Where an arm enters the drone's hub, water and pesticide must stay out. Please design the seal.

Measure from the arm's axis. The arm is an anodised 35 mm tube. It passes through a plastic wall 1.9 mm thick, which leans outward by 3° toward the top. The way through is a notch 40 mm wide, with its floor 20 mm below the axis and 10 mm corner radii. It is open at the top, where the wall's rim ends 21.7 mm above the axis. A strip of sponge under the hub's top plate presses on that rim, and must find an unbroken surface across the notch.

The seal goes in first; then the tube is pushed through it from outside. It must let a tube be drawn out and replaced years later. Sun, fertiliser and hosing. Six a machine, 12,000 a year.

The notch is open at the top, so the seal can be a grommet that slides down into it, with a flat top level with the rim to carry the sponge across. EPDM stands sun and fertiliser, and compression moulding suits so small a shape.

The bore is 34.4 mm, a stretch of 0.6 mm on the tube. Between bore and groove the rubber is 3.1 mm thick, but tube and notch leave only 2.5 mm, so it is squeezed by a fifth where it is thinnest, at the sides and the floor.

The groove is 1.7 mm wide for the 1.9 mm wall, and leans 3° with it. Lips 1.6 mm thick lap the wall by 2.5 mm on both faces. The outer lip's edges are rounded. Above the tube about 4 mm of rubber remains as the bridge under the sponge.

CAD program (build123d, mm):

```python
"""Arm seal. A grommet that slides down into the shell's notch, and whose flat top carries the rim across it; x is the arm's axis."""

from build123d import *

ARM_Z = 418
TUBE_D = 35  # the seat of clamp-on motor units for 35 mm arms
PLATE_GAP = 46
UPPER_Z = ARM_Z + PLATE_GAP / 2
SHELL_T = 1.9
SHELL_DRAFT = 3
SPONGE_FITTED = 1.3
SHELL_RIM = UPPER_Z - SPONGE_FITTED
ARM_NOTCH, ARM_NOTCH_CORNER = 40, 10  # open to the rim, and shut by the arm's seal
SEAL_LIP, SEAL_LIP_T, SEAL_PINCH, SEAL_GRIP, SEAL_STRETCH = 2.5, 1.6, 0.2, 0.3, 0.6
ALONG_X = (0, 90, 0)


def arm_notch(grow=0):
    """The way of an arm through the shell's wall, seen along the arm; it runs out past the rim."""
    with BuildSketch(mode=Mode.PRIVATE) as notch:
        with Locations((0, ARM_NOTCH / 2)):
            RectangleRounded(ARM_NOTCH + 2 * grow, 2 * ARM_NOTCH + 2 * grow, ARM_NOTCH_CORNER + grow)
    return notch.sketch


wall, groove = Plane.YZ.rotated((0, SHELL_DRAFT, 0)), SHELL_T - SEAL_PINCH
with BuildPart() as seal:
    extrude(wall * arm_notch(SEAL_LIP), amount=groove / 2 + SEAL_LIP_T, both=True)
    fillet(seal.faces().sort_by(Axis.X)[-1].edges(), SEAL_LIP_T / 2)
    extrude(wall * (arm_notch(2 * SEAL_LIP) - arm_notch(SEAL_GRIP)), amount=groove / 2, both=True, mode=Mode.SUBTRACT)
    split(bisect_by=Plane.XY.offset(SHELL_RIM - ARM_Z), keep=Keep.BOTTOM)
    Cylinder((TUBE_D - SEAL_STRETCH) / 2, ARM_NOTCH, rotation=ALONG_X, mode=Mode.SUBTRACT)

result = seal.part
```
